- Cross member at each end of a cargo quadcopter's frame. It ties two corner blocks together.
- The blocks' shoulders face each other 276 mm apart. From each, a tongue 25 mm wide, 55.1 mm high and 60 mm long points at the other.
- Each tongue is tapped M6 on its top and bottom middle line, 22, 37 and 52 mm from the shoulder.
- Blocks are 60 mm high. A flat sheet plate lies across block and beam, so their tops must be level. It has a 12 mm hole round the head of each screw in the beam's top.
- Clear width: 17 mm either side of the tongues' middle.
- Worst load: a corner's whole bending moment of 430 N·m, in the upright plane.
- The joint must take up scatter in bought material.
- Outdoors, -10 to 40 °C; 120 a year.

The tongues want a hollow member, and the level top fixes its height at 60 mm. Standard 60 x 30 x 2 mm box section in 6061-T6 fits: inside it measures 26 x 56 mm, which leaves 0.5 mm at each side of a tongue and 0.45 mm above and below. That gap takes the section's scatter and holds epoxy.

Strength is ample. At a pair of screw holes the section modulus is about 4,480 mm³, so 430 N·m gives 96 MPa, against about 275 at yield.

The beam is sawn to 276 mm, shoulder to shoulder. Twelve 6.6 mm holes, three in the top and three in the bottom wall at each end, are drilled in a jig to meet the M6 threads. They clear the screws by 0.6 mm, so the beam can settle on its shoulders before the epoxy sets. No milling is needed. It is anodised.

The model, in FreeCAD:

```python
"""End beam."""

import FreeCAD as App
import Part
from FreeCAD import Vector

BOX_W, BOX_H, BOX_WALL, BOX_R = 30, 60, 2, 2  # box section of rails and end beams
BEAM_HALF = 138
TONGUE_SCREWS = (22, 37, 52)                  # from the section's end
SIDES = (-1, 1)
CLEAR = {3: 3.4, 4: 4.5, 5: 5.5, 6: 6.6, 8: 9}
Z = Vector(0, 0, 1)


def tongue_holes(half):
    return [Part.makeCylinder(CLEAR[6] / 2, BOX_WALL + 1, Vector(s * (half - x), 0, t * BOX_H / 2), Z * -t)
            for s in SIDES for x in TONGUE_SCREWS for t in SIDES]


def box(length, width, height):
    return Part.makeBox(length, width, height, Vector(-length / 2, -width / 2, -height / 2))


bar = box(2 * BEAM_HALF, BOX_W, BOX_H)
bar = bar.makeFillet(BOX_R, [e for e in bar.Edges if abs(e.CenterOfMass.x) < 0.01])  # the four long edges
bar = bar.cut(box(2 * BEAM_HALF + 2, BOX_W - 2 * BOX_WALL, BOX_H - 2 * BOX_WALL))
bar = bar.cut(tongue_holes(BEAM_HALF))

result = bar
Part.show(result)
```
